This part is the thumb rest on the plunger of a hand-held pipette. It sits on the plunger's knob, and a hand must be able to fit it and take it off without tools.

Measured down from the top of the knob's head, on the plunger's axis:
- At 0 mm the head is a flat rim, Ø13.0 outside.
- A 45° chamfer widens it to Ø14.0 at 0.5 mm.
- It is widest at 3.3 mm, Ø14.6.
- Below that it draws in to Ø13.9 at 3.9 mm.

The thumb presses straight down, all day, with 40 N at worst. Knob and cap then travel 13.45 mm together. At rest the handle's top is 22 mm below the top of the knob's head, and the two must not touch. The cap is wiped with 70 % ethanol. We build 30,000 a year.

Polypropylene suits a cap that is wiped with ethanol and has to flex each time it goes on or off. At 30,000 a year it is injection moulded.

The thumb's load goes through a 45° cone inside the cap, which rests on the knob's chamfer and centres the cap. 40 N over the chamfer's area of about 20 mm² (Ø13.0 to Ø14.0, seen from above) is 2 MPa, and the snap carries none of it.

Two opposite lugs, each 40° wide, catch 0.32 mm under the head. A full ring of that size would have to stretch from Ø13.96 to Ø14.6, or 4.6 %. With two lugs the skirt goes oval instead, which a hand can manage. The lugs slope on both faces, so they ride over the head in either direction.

The crown is 2 mm thick and slightly domed, Ø18.6 at its widest. Twelve shallow flutes run up the skirt. The skirt ends 4.8 mm below the head's top, well clear of the handle at full travel.

The part in FreeCAD (millimetres):

```python
"""Cap, crown up. Z = 0 is the skirt's open end; the top of the knob's head, the brief's datum, lies at Z = 4.8."""

import math

import FreeCAD as App
import Part
from FreeCAD import Vector

cap_d, cap_rim_d, cap_h, cap_waist, flutes, flute_d = 18.6, 16.8, 8.4, 6.2, 12, 4
knob_head_d, knob_head_h, bead, bead_h, lug_angle = 14.6, 4.8, 0.32, 1.5, 40  # the cap snaps over the knob's head

O, Z = Vector(0, 0, 0), Vector(0, 0, 1)


def profile(*points):
    """Half section of a round piece, from corners (radius, height)."""
    corners = [Vector(x, 0, z) for x, z in points]
    return Part.Face(Part.makePolygon(corners + corners[:1]))


def arc(start, end, radius):
    """Short arc in the XZ plane that bulges to the right of the way from start to end."""
    start, end = Vector(start[0], 0, start[1]), Vector(end[0], 0, end[1])
    chord = end - start
    sagitta = radius - math.sqrt(radius**2 - (chord.Length / 2) ** 2)
    side = Vector(chord.z, 0, -chord.x).normalize()
    return Part.Arc(start, (start + end) * 0.5 + side * sagitta, end).toShape()


r, rim, bore = cap_d / 2, cap_rim_d / 2, knob_head_d / 2 + 0.02

# two lugs let the skirt go oval, so that a hand gets it on and off
lug = profile(
    (bore, bead_h),
    (bore - bead - 0.02, bead_h - 0.6),
    (bore - bead - 0.02, 0.5),
    (bore + 0.1, 0.1),
    (bore + 0.4, 0.1),
    (bore + 0.4, bead_h),
).revolve(O, Z, lug_angle)
lugs = [lug.rotated(O, Z, lug_angle + turn) for turn in (0, 180)]

top_r, top_z = r - 1.1, cap_waist + 1.2
top_rise = cap_h - top_z
dome_radius = (top_r**2 + top_rise**2) / (2 * top_rise)  # level at the axis
inside = [
    (0, cap_h),
    (0, cap_h - 2),
    (bore - 2, cap_h - 2.4),
    (bore - 0.8, knob_head_h),
    (bore - 0.04, knob_head_h - 0.76),
    (bore, bead_h),
    (bore + 0.25, 0),
    (rim - 0.5, 0),
]
edges = [
    arc((rim - 0.5, 0), (rim + 0.1, 0.5), 0.6),
    arc((rim + 0.1, 0.5), (r, cap_waist), 25),
    arc((r, cap_waist), (top_r, top_z), 1.3),
    arc((top_r, top_z), (0, cap_h), dome_radius),
]
edges += Part.makePolygon([Vector(x, 0, z) for x, z in inside]).Edges
cap = Part.Face(Part.Wire(edges)).revolve(O, Z, 360)
cap = cap.fuse(lugs).removeSplitter()

flute = Part.makeCone(flute_d / 2 + 0.08, flute_d / 2 - 0.08, cap_h, Vector(rim + 0.2 + flute_d / 2, 0, 0))
cap = cap.cut([flute.rotated(O, Z, (180 + 360 * i) / flutes) for i in range(flutes)])

result = cap.removeSplitter()
Part.show(result)
```
